A pupil tightens this screw by finger to hold a pencil in a compass. Distances are from the packed pencil's axis, along the screw.

The screw runs in a plated zinc wall tapped M4 × 0.7, from 6.8 to 11 mm. It presses on the pencil's side, which lies at 3.4 mm for the packed pencil, 2.1 mm for the thinnest and 4.1 mm for the thickest. The head must not touch the wall before the pencil is tight.

Finger torque is 0.05 N m, at most 0.1. The pencil's lacquer shouldn't be cut. For the compass to fit its pocket, nothing may reach beyond 24 mm or be more than 13 mm across.

It should be cheap, as we need 500,000 a year, and its colour should last.

Nothing here needs metal. At 0.1 N m the thread's core of 3 mm sees about 18 MPa in torsion, which acetal bears. It also runs smoothly in zinc, takes colour right through, and can be moulded with its thread finished.

The screw lies in the mould's parting, so the two halves form the thread. Its crests are 3.9 mm across, which leaves play in the plated wall. A plain nose, 3 mm across and 2.2 mm long, passes through the tapped hole and presses on the pencil with a rounded edge.

The thread ends 9.8 mm from the tip. On the thinnest pencil that is at 11.9 mm, still 0.9 mm outside the wall, so the pencil always stops the screw first.

The knob is 9.5 mm across and 5.5 mm high. With the thickest pencil it reaches 21.1 mm. Its sides taper by 8° from the middle to both ends. A core hole 3 mm across and 6.5 mm deep thins the knob, so it cools without sinking.

The part in FreeCAD (millimetres):

```python
"""Thumb screw; z runs from its tip to the knob. A cored knob, a neck and a shank, moulded with its thread."""

from math import radians, sin, tan
import FreeCAD as App
import Part
from FreeCAD import Vector

FIT = 0.1
DRAFT = 2
EDGE_R = 0.4
THREAD_D, THREAD_PITCH, THREAD_L = 4, 0.7, 9.8
CREST_R, THREAD_DEPTH = (THREAD_D - FIT) / 2, 0.61 * THREAD_PITCH  # moulded under size, to run in the plated wall
TIP_D, TIP_L, TIP_R = 3, 2.2, 0.3  # a plain nose, which passes through the thread
NECK_D, NECK_L, NECK_R = 5.5, 1.7, 0.3
KNOB_D, KNOB_H, KNOB_EDGE_R, KNOB_BARREL = 9.5, 5.5, 1.5, 8
KNOB_CORE_D, KNOB_CORE_L = 3, 6.5


def slope(height, angle=DRAFT):
    return height * tan(radians(angle))


def rounded(corners):
    """A face through (x, z, radius) corners, the first of them sharp."""
    points = [Vector(x, 0, z) for x, z, r in corners]
    edges = []
    last = points[0]
    for i in range(1, len(points)):
        corner, r = points[i], corners[i][2]
        if r:
            back = (points[i - 1] - corner).normalize()
            ahead = (points[(i + 1) % len(points)] - corner).normalize()
            half = back.getAngle(ahead) / 2
            start = corner + back * (r / tan(half))
            middle = corner + (back + ahead).normalize() * (r / sin(half) - r)
            end = corner + ahead * (r / tan(half))
            edges.append(Part.LineSegment(last, start).toShape())
            edges.append(Part.Arc(start, middle, end).toShape())
            last = end
        else:
            edges.append(Part.LineSegment(last, corner).toShape())
            last = corner
    edges.append(Part.LineSegment(last, points[0]).toShape())
    return Part.Face(Part.Wire(edges))


def thread_groove():
    """One turn of the groove of an ISO metric thread."""
    r, root = CREST_R + FIT / 4, CREST_R - THREAD_DEPTH
    floor = THREAD_PITCH / 12
    mouth = floor + slope(r - root, 30)
    helix = Part.Wire(Part.makeHelix(THREAD_PITCH, THREAD_PITCH, r).Edges)
    section = Part.makePolygon([Vector(root, 0, -floor), Vector(r, 0, -mouth), Vector(r, 0, mouth),
                                Vector(root, 0, floor), Vector(root, 0, -floor)])
    return helix.makePipeShell([section], True, True)


under = THREAD_L + NECK_L
top, r = under + KNOB_H, KNOB_D / 2
side = r - slope(KNOB_H / 2, KNOB_BARREL)
profile = rounded([(0, 0, 0), (TIP_D / 2, 0, TIP_R), (TIP_D / 2, TIP_L, 0), (CREST_R, TIP_L + THREAD_DEPTH, 0), (CREST_R, THREAD_L, 0),
                   (NECK_D / 2 - NECK_R, THREAD_L, NECK_R), (NECK_D / 2, under, NECK_R),
                   (side, under, KNOB_EDGE_R), (r, under + KNOB_H / 2, 0), (side, top, KNOB_EDGE_R),
                   (KNOB_CORE_D / 2, top, EDGE_R), (KNOB_CORE_D / 2 - slope(KNOB_CORE_L), top - KNOB_CORE_L, 2 * EDGE_R), (0, top - KNOB_CORE_L, 0)])
screw = profile.revolve(Vector(0, 0, 0), Vector(0, 0, 1), 360)

groove = thread_groove().rotated(Vector(0, 0, 0), Vector(0, 0, 1), 45)
for turn in range(int(TIP_L / THREAD_PITCH) - 1, round(THREAD_L / THREAD_PITCH) - 1):
    screw = screw.cut(groove.translated(Vector(0, 0, (turn + 0.5) * THREAD_PITCH)))

result = screw
Part.show(result)
```
